Current enters each pole of a 250 A circuit breaker through this conductor, which leads from the customer's cable lug to the fixed contact. Distances run inward from the centre of the terminal screw, heights from the breaker's back.
- Lug or bar: up to 25 mm wide, lying at height 24 mm, clamped by an M8 screw into a nut below. Two M3 screws for control wires sit 7.5 mm outward, 7 mm either side of the middle.
- Fixed contact tip: 8 x 8 mm, brazed on at 32 mm, height 11 mm.
- Steel arc runner: 12 mm wide, brazed on from 27.8 mm outward at the same height.
- Base: its seats are moulded to suit. A passage leads through its wall, 18.8 mm wide at the top and narrowing to 18.2 mm at the bottom, and a 4.5 mm screw hole comes up from the back at 25.5 mm.
- 250 A continuous at 40 °C, and 25 kA in a fault.
- 300,000 a year, three per breaker.

250 A all day asks for copper and enough of it. The passage allows a strap 18 mm wide; at 4 mm thick that is 72 mm², or 250 / 72 = 3.5 A/mm². Beside the M4 thread 56 mm² are left, which makes 4.5 A/mm² over a short length.

The lug lies 13 mm higher than the contact tip's seat, so the strap is cranked. The inside radius of the bends is 4 mm, one thickness, which copper takes without cracking. At the terminal the strap widens to a 22 mm pad, with an 8.5 mm hole that lets the M8 screw through to its nut. The pad has no M3 holes for control wires: where the brief puts them the lug or bar lies flat over both, and an M3 pan head under it, 2.4 mm high, would hold it off the pad and overheat the joint. A control wire takes an 8.4 mm ring instead, on top of the lug, under the head of the M8 screw. This departs from the brief's two M3 screws, so the lead engineer has to agree to it before the die is made.

The strap is tapped M4 and held from the back. No screw head then stands on top, where the arc runner has to lie flat.

At 300,000 a year it is cut and bent in a progressive die, then drilled and tapped for the M4 screw. That hole ends 0.3 mm from a bend, which would pull it out of round if it were punched first. Silver plating keeps the resistance of the lug joint low.

The part in OpenSCAD (millimetres):

```openscad
// Line strap, as it lies in the breaker: y runs outward from the breaker's middle,
// with the terminal screw at y = 72, and z runs up from the breaker's back.

$fn = 96;
eps = 0.01;

SEAT = 7;
TERMINAL_Y = 72;
PAD_W = 22;
PAD_Y = [63.5, 82.5];
PAD_Z = 24;
STRAP_T = 4;
STRAP_W = 18;
STRAP_R = 4;
LINE_PATH = [
    [PAD_Y[1], PAD_Z - STRAP_T / 2],
    [57.8, PAD_Z - STRAP_T / 2],
    [53, SEAT + STRAP_T / 2],
    [35, SEAT + STRAP_T / 2]
];
LINE_SCREW_Y = 46.5;

function unit(v) = v / norm(v);
function xy(corner) = [corner[0], corner[1]];
function reversed(list) = [for (i = [len(list) - 1 : -1 : 0]) list[i]];

// The points of the arc, of radius r, that rounds corner p between a and b.
function corner_arc(a, p, b, r) =
    r == 0 ? [p] :
    let (
        u = unit(a - p),
        v = unit(b - p),
        half = acos(u * v) / 2,
        centre = p + unit(u + v) * r / sin(half),
        start = p + u * r / tan(half) - centre,
        turn = (180 - 2 * half) * sign(cross(p - a, b - p)),
        n = ceil($fn * abs(turn) / 360)
    )
    [for (i = [0 : n])
        let (t = turn * i / n)
        centre + [start[0] * cos(t) - start[1] * sin(t),
                  start[0] * sin(t) + start[1] * cos(t)]];

// One side of a strip, at distance d to the left of its centre line,
// as corners [x, y, r]; radius is that of the centre line.
function strip_side(path, d, radius) =
    let (last = len(path) - 1)
    [for (i = [0 : last])
        let (
            j = max(i, 1),
            k = min(i, last - 1),
            a = unit(path[j] - path[j - 1]),
            b = unit(path[k + 1] - path[k]),
            p = path[i] + d * [-a[1] - b[1], a[0] + b[0]] / (1 + a * b),
            r = i == 0 || i == last ? 0 : radius - d * sign(cross(a, b))
        )
        [p[0], p[1], r]];

// A terminal pad and its strap, which runs inward to y = end.
function strap_outline(end) =
    let (half = [
        [STRAP_W / 2, end, 2],
        [STRAP_W / 2, PAD_Y[0] - 1, 2],
        [PAD_W / 2, PAD_Y[0] + 1, 2],
        [PAD_W / 2, PAD_Y[1], 2]
    ])
    concat(half, [for (c = reversed(half)) [-c[0], c[1], c[2]]]);

// Control wires join at the terminal screw: a lug or bar covers the rest of the pad.
function pad_holes(screw_y) = [[[0, TERMINAL_Y], 8.5], [[0, screw_y], 4]];

// A polygon with its corners rounded.
module outline(corners) {
    n = len(corners);
    polygon([
        for (i = [0 : n - 1])
            each corner_arc(xy(corners[(i + n - 1) % n]), xy(corners[i]),
                            xy(corners[(i + 1) % n]), corners[i][2])
    ]);
}

// The edge view of a strip that is bent along a centre line, with that inside radius.
module strip(path, thickness, radius) {
    r = radius + thickness / 2;
    outline(concat(
        strip_side(path, thickness / 2, r),
        reversed(strip_side(path, -thickness / 2, r))
    ));
}

// A flat piece about its middle plane; each hole is a centre and a diameter.
module stamping(corners, thickness, holes = []) {
    linear_extrude(thickness, center = true)
        difference() {
            outline(corners);
            for (hole = holes)
                translate(hole[0]) circle(d = hole[1]);
        }
}

// The strip runs past both ends, where the stamping trims it.
intersection() {
    rotate([90, 0, 90])
        linear_extrude(2 * PAD_W, center = true)
            strip([LINE_PATH[0] + [eps, 0], LINE_PATH[1],
                   LINE_PATH[2], LINE_PATH[3] - [eps, 0]], STRAP_T, STRAP_R);
    stamping(strap_outline(LINE_PATH[3][0]), 4 * PAD_Z, pad_holes(LINE_SCREW_Y));
}
```
